Two steel crossbars carry a patient's seat between the columns of a therapy frame. At each end this part joins both bars to the column's flat front face. 400 a year.

Datum: the line of the column's bolts, x positive outboard, z from the floor.

- Column face: x = -19 to 31. M8 bolts at x = 0, z = 535, 660 and 735, with heads 14 mm across.
- Bars: 25 wide and 40 high, centred at x = 16, z = 572 and 697. They meet the part square, from the front.
- Worst load, when a heavy patient drops onto the seat: each bar end brings 460 N m, pulling its lower edge away from the column, and 0.6 kN down.
- Nothing may stand out past the column's outer face.
- The same piece should serve left and right.

This is a flat job, so I laser cut it from plate. S355 suits the bars, which are steel and get welded on.

Thickness comes from the lowest bolt. The lower bar pivots on its top edge, 57 mm above that bolt, and 460 N m / 57 mm puts 8.1 kN into it. This bends the plate over the 17 mm up to the bar: 137 N m on a section 45 × 10, or 183 MPa. A 6 mm plate would see over 500 and yield.

The outline is 45 × 226 mm. Its outer edge is flush with the column, and it runs 13 mm past the end bolts. All three 9 mm holes lie above or below the bars, with about 10 mm between bolt head and bar for the weld and a key. Being flat and plain, it turns over for the other side.

The part in FreeCAD (millimetres):

```python
"""Crossbar plate."""

import FreeCAD as App
import Part
from FreeCAD import Vector

Y = Vector(0, 1, 0)
CLEAR = {3: 3.4, 4: 4.5, 5: 5.5, 6: 6.6, 8: 9, 10: 10.5}  # ISO 273
TRACK = 360  # centre of each side frame
TUBE_W = 50
OUTER = TRACK + TUBE_W / 2
CROSS_PLATE_T, CROSS_PLATE_X, CROSS_PLATE_Z = 10, (340, OUTER), (522, 748)
CROSS_BOLT_X = 354
CROSS_BOLTS = (535, 660, 735)


def drill(shape, d, points, way, depth):
    return shape.cut([Part.makeCylinder(d / 2, depth, Vector(*p), way) for p in points])


(x0, x1), (z0, z1) = [x - CROSS_BOLT_X for x in CROSS_PLATE_X], CROSS_PLATE_Z
plate = Part.makeBox(x1 - x0, CROSS_PLATE_T, z1 - z0, Vector(x0, -CROSS_PLATE_T / 2, z0))
plate = plate.makeFillet(5, [e for e in plate.Edges if abs(e.CenterOfMass.y) < 1e-6])
plate = drill(plate, CLEAR[8], [(0, -CROSS_PLATE_T / 2, z) for z in CROSS_BOLTS], Y, CROSS_PLATE_T)

result = plate
Part.show(result)
```
